- U-shaped piece of the waterway on a firefighting robot's water monitor. It brings the water back to the tilt joint.
- Datum: centre of the inlet end; x toward the jet's side, z up, in mm. Both ends face +x.
- Inlet at (0, 0, 0): meets an aluminium pipe bend, Ø96 outside and Ø80 inside, permanently.
- Outlet at (0, −160, 0): a detachable, sealed joint to the tilt housing. That has a pilot Ø83.9 × 2.5, an O-ring in its face, and eight M5 studs on Ø120, first at 22.5°, standing 15 mm out.
- A pressure gauge with an M14 × 1.5 stem, 12 long, stands upright on the bend, midway between the legs.
- Water at 1.2 MPa and 80 L/s. The jet's recoil, 3.6 kN, acts at (196, −160, 0), square to x.
- Outdoors; 120 a year.

A tight U with a flange and a gauge boss would take several welded pieces. At 120 a year a sand casting with one core gives it whole. A356 casts tight and can be welded to the next bend.

The bore stays Ø80, with an 8 mm wall. The centre line turns at 60 mm radius, which leaves 40 mm straight between the two quarter turns and 10 mm at each end. The crown lies 70 mm back.

The recoil acts at most 0.28 m from the crown, so it bends and twists the pipe with up to 1.0 kNm. Taken wholly as bending, on a section modulus of 45,000 mm³, that is 22 MPa in straight pipe. The tight turns flatten as they bend: with h = 8 × 60 / 44² = 0.25, the piping codes' factor of 0.9 / h^(2/3) makes it 2.3 times as much, 51 MPa. At the inside of the turns the water adds 1.2 × (60² − 20²) / (20² − 12²) = 15. A356 in its usual temper, T6, yields at about 165 MPa, 2.5 times the sum of 66. Welding softens T6 to about half of that, and the first turn begins only 10 mm from the weld. So the two bends are welded as cast, with A356 filler, then heat-treated to T6 together and machined last.

The flange is Ø130 and 8 mm thick, machined with a recess Ø84 × 3 for the pilot. The gauge boss, Ø26, has its face 60 mm above the centre line. Its 12 mm thread thus ends level with the pipe's outside. The tap drill stops 2 mm short of the bore, and a Ø4.2 hole goes on to the water.

The part in OpenSCAD (millimetres):

```openscad
// Return bend.

$fn = 96;
eps = 0.01;

PIPE_D = 96;
PIPE_BORE = 80;
PIPE_SIDES = 60;  // facets round the pipe
BEND_STEPS = 18;  // facets along each bend
FLANGE_D = 130;
FLANGE_T = 8;
FLANGE_PCD = 120;
FLANGE_COLLAR = 106;
PILOT_D = 84;
PILOT_L = 2.5;
LOOP_R = 60;
LOOP_REACH = 160;
LOOP_FACE = LOOP_R + 10;  // from a bend's corner to its flange
GAUGE_FOOT = 60;
GAUGE_DRILL = GAUGE_FOOT - PIPE_BORE / 2 + 1;
PITCH = 1.5;  // M14 x 1.5
CLEAR = 5.5;  // M5

// A blind thread down from z = 0, with its tap drill's hole.
module tapped(d, depth) {
    core = (d - PITCH) / 2;
    drilled = depth + 2.5 * PITCH;
    rotate_extrude($fn = 48)
        polygon([[0, eps], [d / 2, eps], [d / 2, -depth], [core, -depth],
                 [core, -drilled], [0, -drilled - 0.36 * core]]);
}

// The loop's straights and bends; its open ends run on past x = 0 by over.
module pipe_along(d, over = 0) {
    n = PIPE_SIDES;
    x = LOOP_R - LOOP_FACE;
    y1 = LOOP_R - LOOP_REACH;
    y2 = -LOOP_R;

    // Each section: the bend's centre (x, y) and the angle about it.
    sections = concat(
        [[over, y1, 270]],
        [for (i = [0:BEND_STEPS]) [x, y1, 270 - 90 * i / BEND_STEPS]],
        [for (i = [0:BEND_STEPS]) [x, y2, 180 - 90 * i / BEND_STEPS]],
        [[over, y2, 90]]
    );
    last = len(sections) - 1;

    points = [
        for (s = sections, j = [0:n - 1])
            let (t = 360 * j / n, r = LOOP_R + d / 2 * cos(t))
                [s[0] + r * cos(s[2]), s[1] + r * sin(s[2]), d / 2 * sin(t)]
    ];
    sides = [
        for (i = [0:last - 1], j = [0:n - 1], half = [0, 1])
            let (k = (j + 1) % n, a = i * n, b = a + n)
                half == 0 ? [a + k, a + j, b + j] : [a + k, b + j, b + k]
    ];
    ends = [
        [for (j = [0:n - 1]) j],
        [for (j = [0:n - 1]) last * n + n - 1 - j]
    ];

    polyhedron(points = points, faces = concat(sides, ends), convexity = 6);
}

// A flange behind its joint face, whose z points into the casting.
module cast_flange() {
    rotate_extrude()
        polygon([[0, 0], [FLANGE_D / 2, 0], [FLANGE_D / 2, FLANGE_T],
                 [FLANGE_COLLAR / 2, FLANGE_T], [FLANGE_COLLAR / 2, FLANGE_T + 2.5],
                 [PIPE_D / 2 - 3, FLANGE_T + 7], [0, FLANGE_T + 7]]);
}

// A drafted boss down from its face.
module cast_boss(d, depth) {
    translate([0, 0, -depth])
        cylinder(r1 = d / 2 + depth / 20, r2 = d / 2, h = depth, $fn = 64);
}

module at_flange() {
    translate([0, -LOOP_REACH, 0])
        rotate([0, -90, 0])
            children();
}

module at_gauge() {
    translate([-LOOP_FACE, -LOOP_REACH / 2, GAUGE_FOOT])
        children();
}

difference() {
    union() {
        pipe_along(PIPE_D);
        at_flange() cast_flange();
        at_gauge() cast_boss(26, 18);
    }

    pipe_along(PIPE_BORE, over = 1);

    at_flange() {
        translate([0, 0, -eps])
            cylinder(d = PILOT_D, h = PILOT_L + 0.5 + eps);
        for (k = [0:7])
            rotate([0, 0, 22.5 + 45 * k])
                translate([FLANGE_PCD / 2, 0, -eps])
                    cylinder(d = CLEAR, h = FLANGE_T + 2 * eps, $fn = 32);
    }

    at_gauge() {
        tapped(14, 12);  // M14 x 1.5 gauge port
        translate([0, 0, -GAUGE_DRILL])
            cylinder(d = 4.2, h = GAUGE_DRILL, $fn = 32);
    }
}
```
